- Carries an electric motor on a cabinet floor and lets it move to slacken and tighten two V-belts.
- Datum: the middle of the motor's feet at the normal setting; +X points to the driven pulley.
- Motor: IEC 100L, 35 kg, four 12 mm holes at x = ±80, y = ±70 mm, feet 14 mm thick.
- Floor: 15 mm steel plate with M10 threads at x = ±70, y = ±122 mm.
- Travel: 20 mm toward +X to lay the belts on, 25 mm away from it as they bed in and wear.
- Two M10 tension screws, at y = ±80 mm and 10 mm above the floor, push it toward -X. They stand in blocks whose near faces are at x = +130 mm.
- The belts transmit 19.9 N·m at 50 mm radius, about 400 N.
- Nobody can reach under it once it is fitted.
- Needed: 60 a year.

Since nothing can be held from below, the motor's bolts need threads in the slide itself. A 12 mm plate of S235 gives the M10 bolts 11 mm of thread. With 14 mm feet, a bolt 25 mm long ends 1 mm short of the underside, so the plate still slides on the floor. The same thickness gives the tension screws, 10 mm up, an edge to push on.

The plate is laser-cut to 220 x 280 mm, then tapped in a jig and zinc-plated. Its +X edge lies at 110 mm, so it just meets the blocks when it is slackened by the full 20 mm.

Four slots pass the floor bolts. Each is 11 mm wide and 11 + 20 + 25 = 56 mm long. As the travel is longer on one side, the slots sit 2.5 mm toward +X of the floor's threads. Their ends stay at least 9.5 mm inside the plate's edge.

The part in FreeCAD (millimetres):

```python
"""Motor slide."""

import FreeCAD as App
import Part
from FreeCAD import Vector

CLEAR = {3: 3.4, 4: 4.5, 5: 5.5, 6: 6.6, 8: 9, 10: 11, 12: 13.5, 16: 17.5}


def corners(a, b, x=0, y=0):
    return [(x - a, y - b), (x + a, y - b), (x + a, y + b), (x - a, y + b)]


MOTOR_FEET = corners(80, 70)
SLIDE = (220, 280)
SLIDE_T = 12
SLIDE_BOLTS = corners(70, 122)
SLACKEN, TAKE_UP = 20, 25  # the slide's travel: in, to lay the belts on, and out, as they bed in and wear
SLIDE_SLOT = CLEAR[10] + SLACKEN + TAKE_UP


def oblong(w, h, r, start, end):
    box = Part.makeBox(w, h, end - start, Vector(-w / 2, -h / 2, start))
    upright = [e for e in box.Edges if e.BoundBox.ZLength > (end - start) / 2]
    return box.makeFillet(r, upright)


def holes(d, start, end, places):
    return [Part.makeCylinder(d / 2, end - start, Vector(x, y, start)) for x, y in places]


def slots(length, width, start, end, places):
    r = width / 2
    a = length / 2 - r
    solids = []
    for x, y in places:
        p1 = Vector(x - a, y - r, start)
        p2 = Vector(x + a, y - r, start)
        p3 = Vector(x + a, y + r, start)
        p4 = Vector(x - a, y + r, start)
        wire = Part.Wire([
            Part.LineSegment(p1, p2).toShape(),
            Part.Arc(p2, Vector(x + a + r, y, start), p3).toShape(),
            Part.LineSegment(p3, p4).toShape(),
            Part.Arc(p4, Vector(x - a - r, y, start), p1).toShape(),
        ])
        solids.append(Part.Face(wire).extrude(Vector(0, 0, end - start)))
    return solids


part = oblong(*SLIDE, 8, 0, SLIDE_T)
part = part.cut(holes(10, 0, SLIDE_T, MOTOR_FEET))
part = part.cut(slots(SLIDE_SLOT, CLEAR[10], 0, SLIDE_T, [(x + (TAKE_UP - SLACKEN) / 2, y) for x, y in SLIDE_BOLTS]))

result = part
Part.show(result)
```
